- Front and rear wall of the shallow rim round a hutch's pull-out floor. The same piece is used at both ends.
- Datum: the upper face of the tray's bottom, a sheet 495 mm wide and 518 mm deep. The rim's outer faces are flush with its edges.
- Side walls: 15 mm thick, 31 mm high and 498 mm long, centred, so each stops 10 mm short of the sheet's front and rear edges.
- A washable pan stands on the sheet, inside the rim, and its flange lies 31 mm up. Its wall starts 17 mm inside the sheet's edges.
- The tray rests on guides at its left and right edges, 469 mm apart. An 8 kg animal may stand close to this wall.
- Wet litter is nearby, but the pan covers the rim.
- 12,000 a year.

Besides closing the rim, this piece is a beam along the edge of a thin floor. In cedar, 31 mm high and 15 mm thick, it can take the whole 80 N alone: 80 x 469 / 4 / 2,400 mm³ = 3.9 MPa.

The height brings it up to the pan's flange, and the 15 mm thickness leaves 2 mm before the pan's wall.

It runs the full 495 mm width. At each end a rebate 15 mm long and 5 mm deep receives a side wall. That locates the corner, hides the side's end grain and adds a second glue face; 10 mm of wood remains outside it.

Both rebates are in the same face, so the piece fits front or rear when turned round. It is crosscut, rebated and dipped.

The model, in OpenSCAD:

```openscad
// Tray end. The origin is the middle of the piece, 15.5 mm above the sheet; X runs along it, Y up and +Z into the tray.

$fn = 96;

HOUSE_W = 540;
T = 20;
TRAY_SLOT = 40;
GAP = 2.5;
TRAY_W = HOUSE_W - 2 * T - 2 * GAP;
TRAY_H = TRAY_SLOT - 2;
RIM_T = 15;
RIM_REBATE = 5;
PLY = 6;
PAN_T = 1;
RIM_H = TRAY_H - PLY - PAN_T;
eps = 0.01;

difference() {
    cube([TRAY_W, RIM_H, RIM_T], center = true);
    for (side = [-1, 1])
        translate([side * TRAY_W / 2, 0, RIM_T / 2])
            cube([2 * RIM_T, RIM_H + 2 * eps, 2 * RIM_REBATE], center = true);
}
```
